- Where a 6 mm round cable leaves a plastic cover on an aluminium body, this part fills the gap, grips the jacket and passes a pull on to the cover.
- Datum: the cable's axis at the outer face of the cover's end wall; inward positive.
- Cover: wall 1.5 mm thick, with a slot 10 mm wide, open towards the body; the slot's roof is 4 mm from the axis.
- Body: its face is 4.5 mm from the axis, on the other side, with a groove 0.5 mm deep and 10 mm wide at its floor.
- A window 8 mm wide in that groove runs from −1 mm inward and must be closed as far as the cable flange.
- Cable flange: metal, 15 mm wide, its outer face at 3.8 mm; it pushes outward when the cable is pulled.
- The cover is screwed down over the part, by hand.
- Indoors, some oil. 1,500 a year.

The cover closes over the bush, so I let that squeeze make the grip. The block is 9.3 mm high in a space of 9.0 mm, and its bore is 5.5 mm on a 6 mm cable. NBR gives way enough for both and stands oil.

The neck, 9.8 mm wide, fills the slot and reaches down into the body's groove. Behind the wall a flange 13 mm wide and 2 mm thick overlaps the slot by 1.5 mm on each side. A pull on the cable presses the metal flange on this one, and so on the wall. The neck is 1.8 mm long, 0.3 mm more than the wall, so it drops in easily.

Underneath, a tongue 8 mm wide and 1 mm thick sits in the window. It stops the bush sliding sideways and closes the window from −1 to 3.8 mm.

All steps face along the cable, so a plain two-plate mould, parted at the flange's back, presses it without slides.

CAD program (CadQuery, mm):

```python
"""Cable bush. Along the cable."""

import cadquery as cq

RECESS = 0.5
WINDOW_W = 8
COVER_AT = 15.5
COVER_L = 29
COVER_H = 10
COVER_WALL = 1.5
CABLE_D, CABLE_HEIGHT = 6, 4.5
BUSH_NECK_W, BUSH_FLANGE_W, BUSH_FLANGE_T, BUSH_SQUEEZE, CABLE_GRIP, BUSH_TONGUE = 9.8, 13, 2, 0.3, 0.5, 1
BUSH_NECK_L = COVER_WALL + 0.3
FLANGE_AT = COVER_AT - COVER_L / 2 + BUSH_NECK_L + BUSH_FLANGE_T
COVER_ROOM_H = COVER_H - COVER_WALL

low, high = -CABLE_HEIGHT - RECESS, COVER_ROOM_H - CABLE_HEIGHT + BUSH_SQUEEZE
neck = cq.Workplane(origin=(low, 0, 0)).box(
    high - low, BUSH_NECK_W, BUSH_NECK_L + BUSH_FLANGE_T, centered=(False, True, False)
)
flange = cq.Workplane(origin=(low + RECESS, 0, BUSH_NECK_L)).box(
    high - low - RECESS, BUSH_FLANGE_W, BUSH_FLANGE_T, centered=(False, True, False)
)
# A tongue locates it in the body's window, and closes that out to its end at -1 mm, from which FLANGE_AT counts
tongue = cq.Workplane(origin=(low - BUSH_TONGUE, 0, BUSH_NECK_L + BUSH_FLANGE_T - FLANGE_AT)).box(
    BUSH_TONGUE, WINDOW_W, FLANGE_AT, centered=(False, True, False)
)
bush = (
    neck.union(flange)
    .union(tongue)
    .faces(">Z")
    .workplane(origin=(0, 0, 0))
    .hole(CABLE_D - CABLE_GRIP)
)

result = bush
```
